Design the cover over the switch hatch at the rear of the hood. Measure from the hinge axis, which runs across the machine.

- The hood's roof is 6.5 mm below the axis. Its back slopes down at 30.5 degrees from upright; the two planes meet 134 mm behind the axis.
- The hatch is 940 mm wide and runs from 57 to 227 mm down the slope. An 18 mm collar stands round its top and sides, 951 mm wide overall.
- Two hinges, 100 mm long, are centred 360 mm either side of the middle. The cover carries the inner half of each, whose 44 mm leaf, from 314 to 358 mm off the middle, is joined to it 6.5 mm behind the axis.
- A quarter-turn latch needs a 22 mm hole. Its 40 mm cam closes 27.5 mm below the cover's outer face, behind the hood's 1.5 mm sheet.
- Separate end plates close the sides.
- A friction stay stops the cover at 60 degrees and holds it there. Its lug is welded inside the sloping face, 440 mm to the machine's left of the middle.

It opens 60 degrees by hand and must keep driving rain off the switches. 150 a year.

The latch sets the height: 27.5 mm less the hood's 1.5 mm sheet puts the outer face 26 mm off the slope. The inside then clears the collar by 6.5 mm.

One 1.5 mm DC01 sheet, laser-cut with two bends, makes the sloping face, a level top and a front lip. The lip stands 6.5 mm behind the hinge axis, where the leaves are welded, and ends 2 mm above the roof. There is no seam over the hatch.

At 980 mm wide it passes the collar by about 14 mm on each side. The lower edge ends about 50 mm beyond the hatch, so drips fall outside.

The 22.4 mm latch hole is on the middle line, 20 mm up the slope from the hatch's lower edge. The cam therefore laps 20 mm behind the hood's sheet. The sheet weighs about 5.5 kg, light enough to lift with one hand.

The part in FreeCAD (millimetres):

```python
"""Lid, in the machine's coordinates: x = 0 is the middle, y runs to the rear, and z up from the ground.
The hinge axis lies at y = 1093.5, z = 921.5."""

import math
import FreeCAD as App
import Part
from FreeCAD import Vector

BODY_REAR = 1495
HOOD_T = 1.5
HOOD_R = 25
HOOD_TOP = 915
HOOD_RIDGE = 1242
HOOD_KNEE = 460
LID_W, LID_FRONT, LID_TOP, LID_END, LID_RISE = 980, 1100, 952, 690, 26
HOOD_HATCH = (470, -225, -55)
LATCH_IN = 20
BACK_SLOPE = (BODY_REAR - HOOD_RIDGE) / (HOOD_TOP - HOOD_R - HOOD_KNEE)
PANEL_HOLE = 22.4


def outline(*corners):
    """A flat face through corners (point, radius)."""
    turns = []
    for k, (p, r) in enumerate(corners):
        if not r:
            turns.append((p, None, p))
            continue
        a = (corners[k - 1][0] - p).normalize()
        b = (corners[(k + 1) % len(corners)][0] - p).normalize()
        half = a.getAngle(b) / 2
        reach = r / math.tan(half)
        middle = p + (a + b).normalize() * (r / math.sin(half) - r)
        turns.append((p + a * reach, middle, p + b * reach))
    edges = []
    for k, (start, middle, end) in enumerate(turns):
        if middle is not None:
            edges.append(Part.Arc(start, middle, end).toShape())
        following = turns[(k + 1) % len(turns)][0]
        if (following - end).Length > 1e-6:
            edges.append(Part.LineSegment(end, following).toShape())
    return Part.Face(Part.Wire(edges))


def folded(x, path, t, r=None):
    """The section at x of a sheet of thickness t that lies to the left of path (y, z), bent to the inside radius r."""
    r, points = r or t, [Vector(x, y, z) for y, z in path]
    ways = [(b - a).normalize() for a, b in zip(points, points[1:])]
    right, left = [], []
    for k, p in enumerate(points):
        a, b = ways[max(k - 1, 0)], ways[min(k, len(ways) - 1)]
        q = p + Vector(0, -a.z - b.z, a.y + b.y) * (t / (1 + a.dot(b)))
        turn = a.cross(b).x
        outer, inner = (0, 0) if abs(turn) < 1e-9 else (r + t, r) if turn > 0 else (r, r + t)
        right.append((p, outer))
        left.append((q, inner))
    return outline(*right, *left[::-1])


def back_y(z, out=0):
    """Where the hood's sloping back, or a face so far outside it, passes that height."""
    return BODY_REAR - (z - HOOD_KNEE) * BACK_SLOPE + out * math.hypot(1, BACK_SLOPE)


def on_slope(x, z):
    """A place on the hood's sloping back: z points out of it, y up the slope."""
    turn = App.Rotation(Vector(-1, 0, 0), Vector(0, -BACK_SLOPE, 1), Vector(0, 1, BACK_SLOPE), "ZXY")
    return App.Placement(Vector(x, back_y(z), z), turn)


SLOPE = on_slope(0, HOOD_TOP - HOOD_T)
LATCH_Y = HOOD_HATCH[1] + LATCH_IN
LID_PATH = [(back_y(LID_END, LID_RISE), LID_END), (back_y(LID_TOP, LID_RISE), LID_TOP), (LID_FRONT, LID_TOP), (LID_FRONT, HOOD_TOP + 2)]

lid = folded(-LID_W / 2, LID_PATH, HOOD_T).extrude(Vector(LID_W, 0, 0))
hole = Part.makeCylinder(PANEL_HOLE / 2, HOOD_T + 2, Vector(0, LATCH_Y, LID_RISE - HOOD_T - 1))
lid = lid.cut(hole.transformed(SLOPE.toMatrix()))

result = lid
Part.show(result)
```
